Two arms of a camera gimbal are each built from a pair of 14.29 mm tubes. A hub joins each pair to a motor's output. One design must serve both. Datum: the motor's axis and output face.

- Output: 19.97 mm spigot, 5.5 mm high; four M4 × 30 screws on a 30 mm circle, which need 10 mm in the shaft.
- Tubes: parallel to the face, 24 mm each side of the axis. In one arm they run right through; in the other, tube ends enter from both sides and meet in the middle.
- They are bonded, and must be held while the bond cures.
- A cable passes along the axis in a bush 20 mm across.
- Stop: in one arm the hub's end meets an 8 mm rubber post, 34.8 mm from the axis, after 27° either way.
- Worst load: 3.6 kg, 135 mm out from the face.
- 20 a year.

The stop sets the length. At 27° the post's near side lies 34.8 × cos 27° − 4 = 27 mm from the axis, so the block is 54 mm long with flat ends.

The screws set the thickness: 30 − 10 = 20 mm. Tube seats of 14.4 mm at mid-thickness leave 2.8 mm of wall above and below. The load of 3.6 × 9.81 × 0.135 = 4.8 N m splits over tubes 48 mm apart into 100 N each, which is light for that wall.

The seats go right through, so one hub suits both arms. Reaming leaves about 0.06 mm all round for adhesive. Two M4 set screws per seat, 14 mm either side of the middle, pinch a through tube twice or each tube end once.

The 20 mm bore takes spigot and cable bush from opposite faces. The hub is milled from 6061-T6 block, 72 mm wide, and anodised.

The model, in CadQuery:

```python
"""Link hub."""

import cadquery as cq

CLEAR = {3: 3.4, 4: 4.5, 5: 5.5, 6: 6.6}  # clearance holes, ISO 273 medium
PITCH = {3: 0.5, 4: 0.7, 5: 0.8, 6: 1, 8: 1.25, 12: 1.5, 20: 1}
FLANGE_BOLT_R = 15
SPIGOT_D = 20
HUB = (54, 72, 20)
TUBE_HALF = 24
TUBE_SEAT_D = 14.4

HUB_SET_XS = (-14, 14)

hub = (
    cq.Workplane("XY")
    .box(*HUB, centered=(True, True, False))
    .edges("|Z")
    .fillet(3)
)

# spigot bore and flange bolts
hub = (
    hub.faces("<Z")
    .workplane(centerOption="CenterOfBoundBox")
    .cskHole(SPIGOT_D, SPIGOT_D + 0.6, 90)
    .faces(">Z")
    .workplane(centerOption="CenterOfBoundBox")
    .polarArray(FLANGE_BOLT_R, 45, 360, 4)
    .hole(CLEAR[4])
)

# tube seats
hub = (
    hub.faces(">X")
    .workplane(centerOption="CenterOfBoundBox")
    .pushPoints([(-TUBE_HALF, 0), (TUBE_HALF, 0)])
    .cskHole(TUBE_SEAT_D, TUBE_SEAT_D + 1, 90)
)

# tapped set screw holes, through into the tube seats
for side in (">Y", "<Y"):
    hub = (
        hub.faces(side)
        .workplane(centerOption="CenterOfBoundBox")
        .pushPoints([(x, 0) for x in HUB_SET_XS])
        .hole(4, 6 + 2 * PITCH[4])
    )

result = hub
```
